The spindle grips a chip mounter's vacuum nozzle by this part, which carries everything else. From its rear face, the spindle has a 7 mm bore, balls that pull on a 56° flank ending at 2.4 mm on a 5.2 mm root, and a nose that seats on a 10 mm shoulder at 7.5 mm. A 2.985 mm tube slides 2.5 mm on the centre line, starting 3 mm from the rear, and must seal against 90 kPa. Its spring, 3.2 mm inside and 3.7 mm outside, pushes back at 16.5 mm with 1.3 N. At 10.1 mm a cross screw stops the tube, with 100 N in a crash: head 4.1 x 1.6 mm, pin 1.47 x 5 mm, then a cone 0.4 mm long, M1.4 thread from 5.9 to 7.9 mm under the head, nothing proud. A plastic flange grips the front from 13 to 16.5 mm and is pulled with 30 N. We need 5,000 a year.

The balls, the sliding tube and the spindle's nose all wear this piece, so it is stainless 420, turned from both ends, hardened, then ground on pilot and shoulder and honed in the bore. A 6.6 mm relief, 0.5 mm wide, lets the wheel run out at the shoulder. The shank is 6.98 mm, which leaves 0.02 mm in the spindle.

One 3 mm bore runs right through as air way and guide. Its front edge is broken by only 0.1 mm, so the spring keeps its whole seat.

The screw's head sits in a 4.3 mm counterbore whose floor is 3.3 mm from the centre, so its top ends at 4.9 mm, under the 5 mm surface. The 1.5 mm pin hole runs 5.6 mm from that floor, 0.8 mm into the far wall, and the thread takes the rest.

In front, a 6 mm spigot with a 5.2 mm groove, 1 mm wide, locks the flange lengthwise. A knurl, not drawn, stops it turning.

CAD program (build123d, mm):

```python
"""Body."""

from build123d import *

EDGE = 0.1  # broken edges
CHAMFER = 0.2
LEAD_IN = 0.3  # at bores and shaft ends
SPINDLE_BORE_D, PILOT_PLAY = 7, 0.02
SHANK_D = SPINDLE_BORE_D - PILOT_PLAY
REAR_FACE_D = 4.4
HEAD_CONE_Z = 1.3
HEAD_Z = 1.8
LATCH_D = 5.2
LATCH_Z = 2.4  # foot of the flank on which the spindle's balls bear, until its sleeve is lifted
LATCH_R = 0.3  # blends at the groove's root
PILOT_Z = 4.2
RELIEF_D, RELIEF_W = 6.6, 0.5  # run-out for the grinding wheel
SHOULDER_Z = 7.5
BODY_D = 10
FLANGE_Z = 13
BORE_D = 3  # air port, and the plunger's guide
SPIGOT_D, SPIGOT_Z = 6, 16.5  # its end is the spring's seat
KEY_D, KEY_W = 5.2, 1  # groove that locks the flange on the spigot
SPIGOT_R = 0.4  # leaves no notch in the plastic
PIN_Z = 10.1
PIN_HOLE_D, PIN_HOLE_DEPTH = 1.5, 5.6  # from the seat into the far wall; the thread's crests begin clear of the pin's cone
THREAD_MOUTH_D = 1.7  # opposite the screw's head
COUNTERBORE_D = 4.3
SEAT_X = 3.3  # floor of the counterbore, from the centre line
THREAD_D = 1.4
UP = (Align.CENTER, Align.CENTER, Align.MIN)


def rim(part, d, z):
    """The round edge of diameter d at height z."""
    circles = part.edges().filter_by(GeomType.CIRCLE)
    return [e for e in circles if abs(e.radius - d / 2) < 1e-4 and abs(e.arc_center.Z - z) < 1e-4]


with BuildPart() as body:
    with BuildSketch(Plane.XZ):
        Polygon(
            (0, 0), (REAR_FACE_D / 2, 0),
            (SHANK_D / 2, HEAD_CONE_Z), (SHANK_D / 2, HEAD_Z),
            (LATCH_D / 2, LATCH_Z), (LATCH_D / 2, PILOT_Z),
            (SHANK_D / 2, PILOT_Z), (SHANK_D / 2, SHOULDER_Z - RELIEF_W),
            (RELIEF_D / 2, SHOULDER_Z - RELIEF_W), (RELIEF_D / 2, SHOULDER_Z),
            (BODY_D / 2, SHOULDER_Z), (BODY_D / 2, FLANGE_Z),
            (KEY_D / 2, FLANGE_Z), (KEY_D / 2, FLANGE_Z + KEY_W),
            (SPIGOT_D / 2, FLANGE_Z + KEY_W), (SPIGOT_D / 2, SPIGOT_Z), (0, SPIGOT_Z),
            align=None)
    revolve(axis=Axis.Z)
    chamfer(rim(body, SHANK_D, PILOT_Z) + rim(body, BODY_D, SHOULDER_Z), CHAMFER)
    fillet(rim(body, LATCH_D, LATCH_Z) + rim(body, LATCH_D, PILOT_Z), LATCH_R)
    fillet(rim(body, SPIGOT_D, SPIGOT_Z), SPIGOT_R)
    chamfer(rim(body, SPIGOT_D, FLANGE_Z + KEY_W), LEAD_IN)
    # The spigot is knurled, so that the flange cannot turn on it; it is drawn smooth
    # Through bore; the front lead-in is small, so that the spring keeps a flat seat
    Cylinder(BORE_D / 2, SPIGOT_Z, align=UP, mode=Mode.SUBTRACT)
    chamfer(rim(body, BORE_D, 0), LEAD_IN)
    chamfer(rim(body, BORE_D, SPIGOT_Z), EDGE)
    # Counterbore and pin hole for the guide screw
    with Locations(Plane((BODY_D / 2, 0, PIN_Z), z_dir=(1, 0, 0))):
        Hole(COUNTERBORE_D / 2, depth=BODY_D / 2 - SEAT_X)
    with Locations(Plane((SEAT_X, 0, PIN_Z), z_dir=(1, 0, 0))):
        CounterSinkHole(PIN_HOLE_D / 2, PIN_HOLE_D / 2 + LEAD_IN, depth=PIN_HOLE_DEPTH, counter_sink_angle=90)
    # Its thread, through the far wall
    with Locations(Plane((-BODY_D / 2, 0, PIN_Z), z_dir=(-1, 0, 0))):
        CounterSinkHole(THREAD_D / 2, THREAD_MOUTH_D / 2, depth=BODY_D / 2, counter_sink_angle=90)

result = body.part
```
